Design a rib that holds the shape of an aircraft wing 2,060 mm from the centre line and passes the skin's air load, about 1.8 kN in level cruise, into the main spar. Take the rear face of the spar's web as datum. The section's nose lies about 845 mm ahead of it and the trailing edge 640 mm behind; it is 234 mm thick at most. The spar is a channel 127 mm high that reaches 63.5 mm forward from the datum. A bundle of power and signal cables needs a passage 70 × 60 mm, centred 125 mm ahead; a bought rubber liner for a hole of that size is bonded round its edge. Skins above and below are bonded to the edge. The inside of the wing is dry; 60 ribs a year.

The rib is a flat plate, laser-cut from 1.52 mm 6061-T6. A cut outline needs no form tool, which suits a wing where each station has its own section.

The edge follows the inner faces of the skins with a thin glue line and stops short of the trailing edge, where the skins meet. The spar passes through a closed window with 0.1 mm or a little more for glue, so load enters it through the back of the web and the outer faces of both flanges. In front the channel is open, and only the flange tips meet the rib. At least 60 mm of plate remains above and below the spar together: 1,800 N / (60 × 1.52) = 20 MPa, even if all the lift crossed there.

The cable slot has 10 mm corners. Five round holes, from about 67 to 115 mm, take out mass. Each is half as wide as the section is deep at that place, and the one that would have met the spar is left out.

The model, in FreeCAD:

```python
"""Wing rib 3.

It lies flat: x runs aft and y up from the ground. The datum, the rear face of the main spar's web, is at x = 6210.
"""

import math

import FreeCAD as App
import Part
from FreeCAD import Vector

INNER_Y, HALF_SPAN = 1550, 7500
BOND, EDGE_BOND = 0.1, 0.04  # glue lines: between faces, and where a square-cut edge comes nearest to a sloping skin
WING = [
    (0, 4720, 2030, 6950, 1965, 290), (300, 4830, 2055, 6930, 1998, 292), (600, 5030, 2135, 6890, 2085, 288),
    (1000, 5170, 2264, 6855, 2210, 270), (1380, 5252, 2370, 6840, 2308, 252), (INNER_Y, 5276, 2386, 6840, 2319, 247),
    (1700, 5300, 2392, 6842, 2322, 244),
    (4580, 5915, 2410, 6985, 2375, 166), (6800, 6610, 2455, 7215, 2435, 84), (7100, 6770, 2470, 7270, 2455, 62),
    (7330, 7020, 2510, 7360, 2500, 40), (7450, 7220, 2550, 7435, 2545, 22), (HALF_SPAN, 7345, 2568, 7470, 2565, 1)]
CAMBER = 0.02
GORES = 40  # round one section
RIB_T = 1.52
SPAR_ROOT, SPAR_TIP = (6210, 1555, 2380), (6210, 4660, 2418)
SPAR_DEPTH, SPAR_FLANGE = 127, 63.5
WING_RIBS = (830, 1060, 2060, 2850, 3650, 4400, 5700, 6650)
LOOM_X, SMALL_SLOT = 6085, (70, 60)
UP = Vector(0, 0, 1)


def eased(rows, step, turn):
    """More rows, at most `step` and `turn` degrees apart, on curves through the given ones that never overshoot them."""
    gaps = [math.hypot(b[0] - a[0], b[1] - a[1]) for a, b in zip(rows, rows[1:])]
    rates = [[(v - u) / h for u, v in zip(a, b)] for a, b, h in zip(rows, rows[1:], gaps)]
    inner = [[3 * (g + h) / ((2 * h + g) / p + (h + 2 * g) / q) if p * q > 0 else 0 for p, q in zip(a, b)]
             for a, b, g, h in zip(rates, rates[1:], gaps, gaps[1:])]
    slopes, out = [rates[0], *inner, rates[-1]], []
    for k, h in enumerate(gaps):
        bend = max(sum(abs(math.atan2(end[i], end[0]) - math.atan2(rates[k][i], rates[k][0])) for end in slopes[k:k + 2])
                   for i in (1, 2, 3))
        count = math.ceil(max(h / step, math.degrees(bend) / turn))
        for t in (i / count for i in range(count)):
            out.append([(1 + 2 * t) * (1 - t) ** 2 * a + t * (1 - t) ** 2 * h * p + t * t * (3 - 2 * t) * b + t * t * (t - 1) * h * q
                        for a, b, p, q in zip(rows[k], rows[k + 1], slopes[k], slopes[k + 1])])
    return [*out, list(rows[-1])]


def row_at(rows, station):
    """The row at a station between two others."""
    a, b = next((a, b) for a, b in zip(rows, rows[1:]) if station <= b[0])
    return [u + (v - u) * (station - a[0]) / (b[0] - a[0]) for u, v in zip(a, b)]


def foil_point(row, s, side):
    """The point at a share s of the chord, on the upper (1) or lower (-1) side. NACA four-digit thickness."""
    _, x0, z0, x1, z1, thick = row
    half = 5 * thick * (0.2969 * math.sqrt(s) - 0.126 * s - 0.3516 * s ** 2 + 0.2843 * s ** 3 - 0.1036 * s ** 4) + s * BOND / 2
    return Vector(x0 + s * (x1 - x0), z0 + s * (z1 - z0) + 4 * CAMBER * (x1 - x0) * s * (1 - s) + side * half, 0)


def foil_ring(row):
    """From the trailing edge along the lower side and back along the upper; the gores narrow toward the nose."""
    ring = []
    for j in range(-GORES // 2, GORES // 2 + 1):
        t = abs(2 * j / GORES)
        ring.append(foil_point(row, (t * (0.35 + 0.65 * t)) ** 2, math.copysign(1, j)))
    return ring


WING_ROWS = eased(WING, 750, 5)


def fitted(y, thick):
    """The outline of a rib that meets the skins with a glue line. It stops short of the trailing edge."""
    front, back = (foil_ring(row_at(WING_ROWS, y + s * thick / 2))[:-1] for s in (1, -1))
    middles = [(a + b) * 0.5 for a, b in zip(front, back)]
    loop = middles[-1:] + middles + middles[:1]
    inward = [(b - a).cross(UP).normalize() for a, b in zip(loop, loop[1:])]
    points = []
    for p, a, m, n in zip(middles, front, inward, inward[1:]):
        inset = max(abs((a - p).dot(m)), abs((a - p).dot(n))) + EDGE_BOND
        points.append(p + (m + n).normalize() * inset)
    rest = points[1:]
    return rest + [rest[-1] + (middles[0] - middles[-1]) * 0.8, rest[0] + (middles[0] - middles[1]) * 0.8]


def block(x0, x1, y0, y1):
    return Part.makeBox(x1 - x0, y1 - y0, 2 * RIB_T, Vector(x0, y0, -RIB_T))


def disc(x, y, d):
    return Part.makeCylinder(d / 2, 2 * RIB_T, Vector(x, y, -RIB_T))


def slot(x, y, wide, high, radius=10):
    blank = block(x - wide / 2, x + wide / 2, y - high / 2, y + high / 2)
    corners = [e for e in blank.Edges if e.BoundBox.ZLength > RIB_T]
    return blank.makeFillet(radius, corners)


def passage(y, thick):
    """The window in a rib for the outer spar."""
    slope = (SPAR_TIP[2] - SPAR_ROOT[2]) / (SPAR_TIP[1] - SPAR_ROOT[1])
    middle = SPAR_ROOT[2] + slope * (y - SPAR_ROOT[1])
    half = SPAR_DEPTH / 2 * math.hypot(1, slope) + slope * thick / 2 + BOND
    return block(SPAR_ROOT[0] - SPAR_FLANGE - BOND, SPAR_ROOT[0] + BOND, middle - half, middle + half)


def in_foil(row, x):
    """The camber line's height at x, and the aerofoil's thickness there."""
    lower, upper = (foil_point(row, (x - row[1]) / (row[3] - row[1]), side).y for side in (-1, 1))
    return (lower + upper) / 2, upper - lower


y = WING_RIBS[2]
thick = RIB_T

row = row_at(WING_ROWS, y)
holes = [passage(y, thick), slot(LOOM_X, in_foil(row, LOOM_X)[0], *SMALL_SLOT)]
for share in (0.12, 0.24, 0.38, 0.62, 0.72):
    x = row[1] + share * (row[3] - row[1])
    z, deep = in_foil(row, x)
    holes.append(disc(x, z, round(deep / 2)))

# Flat, with z = 0 in the middle of its thickness
corners = [p - UP * (thick / 2) for p in fitted(y, thick)]
outline = Part.Face(Part.makePolygon(corners + corners[:1]))

result = outline.extrude(UP * thick).cut(holes)
Part.show(result)
```
